We need a valve element that blocks air one way and lets it pass the other. It covers an annular gap between two level seats: a step in an aluminium block, which starts at 9 mm diameter, and a brass flange 7.5 mm across. The two may be 0.1 mm out of level.

It slides on a 6.2 mm brass guide. A stop 9 mm across stands 2.5 mm from the seats, and the chamber round it all is 12 mm. To get there it must go over the 7.5 mm flange and then through a thread core of 10.2 mm.

Open, it should leave at least 19 mm². It must shut from 0.5 bar and hold 15 bar, in oiled or dry air at -20 to 70 °C. Annual quantity: 6,000.

The element must stretch over a flange and forgive seats 0.1 mm out of level, so it is a plain rubber ring. NBR takes the oil and the temperatures; 80 Shore A resists being pushed into the 0.75 mm gap.

The outside is 10.1 mm, just under the thread core, and the bore is 6.4 mm, free on its guide. That gives 0.55 mm of overlap on each seat. Air acts on 48 mm² and the seats carry 28.5 mm², so the contact pressure is about 1.7 times the air's.

At 1.5 mm thick it has 1 mm of lift, which opens π x 9 x 1 = 28 mm² at the block's seat; 33 mm² remains round its edge. Sag into the gap at 15 bar, estimated at 0.14 mm, and closing at 0.5 bar are still to be tested.

The ring's section is only 1.85 mm wide, too narrow to die-cut cleanly, so it is moulded. The mould parts at the back face, away from the sealing face.

The model, in FreeCAD:

```python
"""Check seal. Flat valve ring, 80 Shore A, ISO 3302-1 M1: air from one way presses it over the gap between block and flange, air from the other lifts it to its stop."""

import FreeCAD as App
import Part
from FreeCAD import Vector

SEAL_D = 10.1
SEAL_BORE = 6.4
SEAL_T = 1.5

seal = Part.makeCylinder(SEAL_D / 2, SEAL_T)
bore = Part.makeCylinder(SEAL_BORE / 2, SEAL_T + 2, Vector(0, 0, -1))

result = seal.cut(bore)
Part.show(result)
```
